Two beams grip the lower yoke of a transformer's core, one on each side, and carry its three coils. Lengthwise places are from mid-length.
- The yoke is 1,200 long. A 3 liner lies between it and the beam. M20 cross rods at ±640, 100 above the feet, draw the beams together.
- The coils rest on the beam 200 above the feet, at -480, 0 and 480. They bear on a line 41 from its yoke side.
- M16 tie rods pull up on the same line, at ±240 and ±690, with nuts 24 across. Feet are held by M16 bolts on it at ±330.
- One beam of each pair also carries three tap-changer brackets on its outer side.
- Pressing the coils puts 39 kN on each beam. Lifting 2.4 t adds an eighth to each rod: 39/4 + 2.9 = 12.7 kN a rod, if shared evenly.
- The tank is 1,482 long inside, full of oil at up to 100 °C.
- 400 a year.

A steel channel suits all these faces. Its 200 web presses on the yoke, its upper flange carries coils and tie rods, and its lower one stands on the feet. The open side faces away from the core, so nuts and brackets can be reached. It is sawn from 200 x 75 channel, 12 thick, and drilled; S235 takes the brackets' welds. The channel is a special order, as a rolled UPN 200 has only 8.5 in the web and 11.5 in the flanges.

The tie rods decide the thickness. Each pulls 12.7 kN at 29 from the web. The outer ones, near the ends, have 66 of flange: 6 × 12,700 × 29 / (66 × 12²) = 233 MPa, against 235. A flange of 10 would see 335. The extra thrust of a short circuit has to be tested.

Coils and rods share one line, 41 from the back, so their twists cancel over the whole beam. Between a rod and the next coil some twist stays, as the channel's shear centre lies 18 behind its back: up to 12.7 kN × 59 = 0.75 kN m. The web, drawn against the yoke, resists it.

The 22 holes for the cross rods are at ±640, beyond the yoke's ends, and no core sheet is pierced. The length of 1,430 leaves 16 of metal outside the last rod holes.

CAD program (CadQuery, mm):

```python
"""Lower clamp. It lies along z, with z = 0 at mid-length and its back, toward the yoke, at y = 0. x points down: the coils' flange is at x = -100, and the feet are at x = 100."""

import cadquery as cq

BOTH = (-1, 1)
CLEAR = {4: 4.5, 5: 5.5, 6: 6.6, 8: 9, 10: 11, 12: 14, 16: 18, 20: 22}
PACKETS = ((240, 83), (220, 126), (200, 156), (175, 184), (140, 211), (100, 232))  # sheet width, stack depth
CORE_DEPTH = PACKETS[-1][1]
FOOT_Y = 330
CLAMP_L = 1430
CLAMP_H = 200
CLAMP_W = 75
CLAMP_T = 12
LINER_T = 3
CLAMP_IN = CORE_DEPTH / 2 + LINER_T
ROD_OUT = 160
TIE_ROD_YS = (-690, -240, 240, 690)
CROSS_ROD_Y = 640
TIE_ROD_HOLES = [(-1, y, CLEAR[16]) for y in TIE_ROD_YS]
LOWER_CLAMP_HOLES = TIE_ROD_HOLES + [(1, s * FOOT_Y, CLEAR[16]) for s in BOTH]


def channel(w, h, t, plane="XY"):
    """Section of a channel with its back on the x axis."""
    return (
        cq.Workplane(plane)
        .polyline([(-w / 2, 0), (w / 2, 0), (w / 2, h), (w / 2 - t, h), (w / 2 - t, t), (t - w / 2, t), (t - w / 2, h), (-w / 2, h)])
        .close()
    )


flange_holes = LOWER_CLAMP_HOLES

p = channel(CLAMP_H, CLAMP_W, CLAMP_T).extrude(CLAMP_L / 2, both=True)
p = p.cut(
    cq.Workplane("XZ")
    .pushPoints([(0, s * CROSS_ROD_Y) for s in BOTH])
    .circle(CLEAR[20] / 2)
    .extrude(-CLAMP_T)
)
for side, z, d in flange_holes:
    p = p.cut(
        cq.Workplane("YZ", origin=(side * CLAMP_H / 2, ROD_OUT - CLAMP_IN, z))
        .circle(d / 2)
        .extrude(-side * CLAMP_T)
    )

result = p
```
